A driverless vehicle has a light top frame that holds its deck and its lifting eyes. This part joins one corner of that frame to the shelf below.

- Heights from the shelf's upper face: the top frame's cross tube, 40 mm wide, has its underside at 178 mm.
- The lifting eye lies 59 mm outboard of the part's axis, in line with it.
- Worst load: the 460 kg vehicle hangs from two diagonal eyes, so 2.26 kN pulls upward at the eye.
- Both neighbours belong to a steel weldment, used indoors.
- 160 a year.

Hanging the vehicle pulls the post and also bends it, since the eye stands 59 mm outboard: 2,260 N × 59 mm = 133 Nm. A 40 × 40 × 3 mm square tube in S235 has a section modulus of about 4,660 mm³, so bending gives 29 MPa and the pull 5 more, even if the cross tube's own stiffness takes no share.

The 40 mm width matches the cross tube above. The post is sawn square to 178 mm and needs no end plates.

Both ends are closed by welding. A 5.5 mm hole, 40 mm above the shelf, lets the heated air out; without it the air would blow through the last of the weld.

The part in FreeCAD (millimetres):

```python
"""Upper post, lying along X; the shelf's upper face is at X = 370."""

import FreeCAD as App
import Part
from FreeCAD import Vector

DECK_Z = 590
SKIN = 2
SHELF_T = 8
TUBE = 40
TUBE_WALL = 3
TUBE_R = 6
RIB_Z = 362
SHELF_Z = RIB_Z + SHELF_T
TOP_Z = DECK_Z - SKIN - TUBE / 2  # axes of the top tubes
CLEAR = {3: 3.4, 4: 4.8, 5: 5.5, 6: 6.6, 8: 9}


def rounded_bar(size, radius, x0, x1):
    bar = Part.makeBox(x1 - x0, size, size, Vector(x0, -size / 2, -size / 2))
    long_edges = [e for e in bar.Edges if e.BoundBox.XLength > (x1 - x0) / 2]
    return bar.makeFillet(radius, long_edges)


start = SHELF_Z
end = TOP_Z - TUBE / 2
vents = [(SHELF_Z + TUBE, 0)]

outside = rounded_bar(TUBE, TUBE_R, start, end)
inside = rounded_bar(TUBE - 2 * TUBE_WALL, TUBE_R - TUBE_WALL, start, end)
length = outside.cut(inside)

# The vents go through the upper wall only
for x, y in vents:
    length = length.cut(Part.makeCylinder(CLEAR[5] / 2, TUBE, Vector(x, y, 0)))

result = length
Part.show(result)
```
